The motor's angle is read by a magnetic sensor chip on a circuit board behind it. Please design the holder that carries the magnet on the motor's shaft.

Measure everything from the motor's rear cover. The steel shaft is 8 mm across, plain, and stands out 6.5. The board's near face is at 13, and the magnet's face should come at 10.5. The magnet is a disc, 6 mm across and 2.5 thick, magnetised across its diameter; steel close around it would draw off its field.

The shaft turns at up to 1,500 rpm in both directions, with no load but the magnet's own. It is dry and warm in there. The motor's shaft must not be machined. One per motor, 1,000 a year.

The holder must not be magnetic, must run true and carries almost nothing. I turn it from brass bar, which gives both seats on one axis at little cost.

It is 11 mm across and 9 mm long. The shaft seat is 8 mm by 5 deep, so the cup starts 1.5 mm off the motor's cover and its far face lands at 10.5 mm. The magnet seat is 6.1 mm by 2.5 deep and leaves the magnet flush with that face. Between the seats stands a 1.5 mm web of brass, which keeps the shaft's end away from the magnet.

Both joints are glued, since the shaft may not be machined. A 3 mm hole through the web lets the air out as the shaft goes in. Small 0.3 mm chamfers lead shaft and magnet into their seats.

The model, in build123d:

```python
"""Magnet cup. Its brass web holds the magnet 1.5 off the steel shaft's end; the vent lets the glue's air out.
z = 0 is the end that takes the shaft, 1.5 off the motor's rear cover; z points to the board."""

from build123d import *

EDGE, SMALL_EDGE = 0.5, 0.3  # edge breaks and lead-ins
SHAFT_D = 8
CUP_D = 11
CUP_L = 9
CUP_SEAT = 5
CUP_VENT = 3
MAGNET_T = 2.5
MAGNET_SEAT_D = 6.1
ON = (Align.CENTER, Align.CENTER, Align.MIN)


def below(x, y, z):
    return Location((x, y, z), (180, 0, 0))


def outline(corners, plane=Plane.XZ):
    """A sketch through corners (u, v) or (u, v, radius)."""
    with BuildSketch(plane) as sketch:
        Polygon(*[c[:2] for c in corners], align=None)
        for u, v, radius in [c for c in corners if len(c) == 3]:
            fillet(sketch.vertices().sort_by_distance((u, v, 0))[0], radius)
    return sketch.sketch


def stepped_hole(*steps):
    """Cuts a hole through (diameter, depth) steps at each current location."""
    with BuildPart() as cutter:
        revolve(outline([(0, 0), (0, -steps[-1][1]), *[(d / 2, -depth) for d, depth in reversed(steps) if d]]), Axis.Z)
    add(cutter.part, mode=Mode.SUBTRACT)


def mouth(d, depth=0, edge=EDGE):
    return (d + 2 * edge, depth), (d, depth + edge)


with BuildPart() as cup:
    Cylinder(CUP_D / 2, CUP_L, align=ON)
    chamfer(cup.edges().filter_by(GeomType.CIRCLE), SMALL_EDGE)
    Hole(CUP_VENT / 2)
    with Locations(below(0, 0, 0)):
        stepped_hole(*mouth(SHAFT_D, edge=SMALL_EDGE), (SHAFT_D, CUP_SEAT))
    with Locations((0, 0, CUP_L)):
        stepped_hole(*mouth(MAGNET_SEAT_D, edge=SMALL_EDGE), (MAGNET_SEAT_D, MAGNET_T))

result = cup.part
```
